Two horizontal plates, 9.5 mm thick with 69.85 mm between them, form the top and bottom of a short arm. They taper from 88 mm wide at a mast to 76 at an upright sleeve Ø56, whose axis is 240.6 mm from the mast's wall. The part wanted joins the plates and makes the arm stiff. Through the sleeve comes a pull of 2.5 kN, sideways to the arm and up to 158 mm above its middle, and a moment of 1.6 kN m that bends the arm up or down. It works in damp barn air; 80 are made a year.

The pull acts above the arm's middle, so it twists the arm by 2.5 x 0.158 = 0.4 kN m as well as bending it. A single upright plate would resist the bending but hardly the twist. A closed tube takes the twist at about 11 MPa of shear.

The piece is S235 box tube, 69.85 high, 63.5 wide and 4.76 thick, sawn square to 212 mm. Its height fills the space between the plates. Its width leaves a ledge of 12 mm at the mast and about 7 at the sleeve for the welds along both edges.

It stops 0.5 mm short of the round sleeve. The flat end comes that close only at the middle, so the corners stay open and drain the tube in the zinc bath. The other end is closed by the mast's wall, so a Ø12 vent goes through one side, 20 mm from that end.

CAD program (FreeCAD, mm):

```python
"""Arm web. It is drawn on end: z runs along the arm from the mast's wall, and x points up."""

import FreeCAD as App
import Part
from FreeCAD import Vector

T3 = 3.42
T5 = 4.76
T13 = 12.7
T19 = 19.05
RIVET_NUTS = {8: (11, 16, 1.5, 19, 8, 9)}  # hole, head, its height, length under it, thread's length, neck's bore
VENT_D = 12  # lets zinc into and out of closed tubes
HALF_W = 672
FRAME_W = 76.2
RAIL_X = HALF_W - T3 - RIVET_NUTS[8][2] - FRAME_W / 2  # from the robot's middle to the middle of the rail that carries the masts
MAST_W = 114.3
MAST_X = RAIL_X + FRAME_W / 2 + T19 + T13 + MAST_W / 2
ARM_WEB_W = 63.5
ARM_WEB_H = 69.85
SLEEVE_D = 56
BEAM_X = 1168
FAR = Vector(0, 1, 0)


def rounded_bar(w, h, r, z, length):
    """A bar along z from the given height, with its long edges rounded."""
    bar = Part.makeBox(w, h, length, Vector(-w / 2, -h / 2, z))
    return bar.makeFillet(r, [e for e in bar.Edges if e.BoundBox.ZLength > length / 2])


def box_tube(w, h, wall, length):
    """A box tube along z from 0."""
    outside = rounded_bar(w, h, 2 * wall, 0, length)
    inside = rounded_bar(w - 2 * wall, h - 2 * wall, wall, -wall, length + 2 * wall)
    return outside.cut(inside)


KNEE_X = MAST_X + MAST_W
ARM_L = BEAM_X - KNEE_X - MAST_W / 2
ARM_WEB_L = ARM_L - SLEEVE_D / 2 - 0.5

web = box_tube(ARM_WEB_H, ARM_WEB_W, T5, ARM_WEB_L)
web = web.cut(Part.makeCylinder(VENT_D / 2, ARM_WEB_W, Vector(0, 0, 20), FAR))

result = web
Part.show(result)
```
